A safety finger beside a lift shaft turns on a pivot and is tipped by a cam as the lift docks. The striker is what the cam pushes. It stands square on a flat steel weight, 20 mm thick, which turns with the finger. Its axis is 45 mm from the pivot and hangs 30° to one side of straight down while the finger is upright.

The docked cam must hold the finger tipped by 60°. Its flat face then stands 14.5 mm past the vertical through the pivot, on the side the striker has swung to. The cam's plate runs 12 to 22 mm from the weight's face on some lifts and 14 to 34 mm on others. Beyond 34 mm there is steelwork.

Pushes are some tens of newtons, with light knocks as lifts pass at 0.75 m/s. Dry indoor air. 240 a year, six per station.

Tipped by 60°, the striker hangs 30° to the other side, 45 x sin 30° = 22.5 mm past the pivot. The cam's face is at 14.5 mm, so the striker's radius must be 8 mm. A round pin of 16 mm also meets the cam the same way at every angle.

It stands 27 mm out from the weight. That covers the first cam with 5 mm to spare, laps the second by 13 mm, and stays 7 mm clear of the steelwork.

The pin is turned from S235 bar, because it is welded. A spigot of 9.8 mm goes 12 mm into a 10 mm hole in the weight. The last 8 mm of the hole are filled by a plug weld from behind, which leaves the front face clean for the cam. The shoulder sets the pin square. Zinc plating follows the welding.

The part in CadQuery (millimetres):

```python
"""Striker."""

import cadquery as cq

STRIKER_D = 16
STRIKER_L = 27
STRIKER_SPIGOT = 10
SPIGOT_PLAY = 0.2

STRIKER_PROFILE = [(STRIKER_SPIGOT / 2 - 1, -12), ((STRIKER_SPIGOT - SPIGOT_PLAY) / 2, -11), ((STRIKER_SPIGOT - SPIGOT_PLAY) / 2, 0), (STRIKER_D / 2, 0), (STRIKER_D / 2, STRIKER_L)]

result = (
    cq.Workplane("XZ")
    .polyline([(0, STRIKER_PROFILE[0][1]), *STRIKER_PROFILE, (0, STRIKER_L)])
    .close()
    .revolve(360, (0, 0, 0), (0, 1, 0))
)
```
